- Lower support of a coil spring that presses a rocking wheel arm down; 800 a year, two per robot.
- Arm: a steel plate with its outer face 315 mm from the robot's centre.
- Spring: 32 mm outside, upright, its axis 25 mm out from that face and its lower end 61 above the floor.
- Load: 720 N at rest, about 830 N at the end of the swing.
- The spring must not walk sideways as the arm rocks 2 degrees each way.
- Room along the arm: 32 mm from the spring's axis to the hinge flange on one side, 30 to the tyre on the other. Outward, a wheel guard stands 59 from the arm's face.

This is a short cantilever, so a piece of 40 x 12 flat bar, 45 mm long, is enough. It is sawn from S235 and welded to the arm by its end. At the root, 830 N on a 25 mm lever gives 21 N m; the bar's section modulus of 40 x 12² / 6 = 960 mm³ keeps the stress to 22 MPa.

A pocket 33 mm across and 3 deep is milled in the top. It holds the 32 mm spring by its outside with half a millimetre of play all round, so no separate cup is needed. The 40 mm width leaves 3.5 mm of rim beside the pocket and stays clear of hinge flange and tyre.

CAD program (CadQuery, mm):

```python
"""Spring foot."""

import cadquery as cq

ARM_X = 300
ARM_T = 15
ARM_OUT = ARM_X + ARM_T
SPRING_X = 340
SPRING_BAR = (40, 12)
SPRING_SEAT = (33, 3)


def spring_bar(root):
    """A flat bar from the face at root to past the spring's axis; x = y = 0 is that axis, x points away from the arm, and z = 0 is the bar's upper face."""
    width, t = SPRING_BAR
    return cq.Workplane("XY", origin=(root - SPRING_X, 0, -t)).box(
        SPRING_X - root + width / 2, width, t, centered=(False, True, False)
    )


foot = (
    spring_bar(ARM_OUT)
    .faces(">Z")
    .workplane(origin=(0, 0, 0))
    .hole(SPRING_SEAT[0], SPRING_SEAT[1])
)

result = foot
```
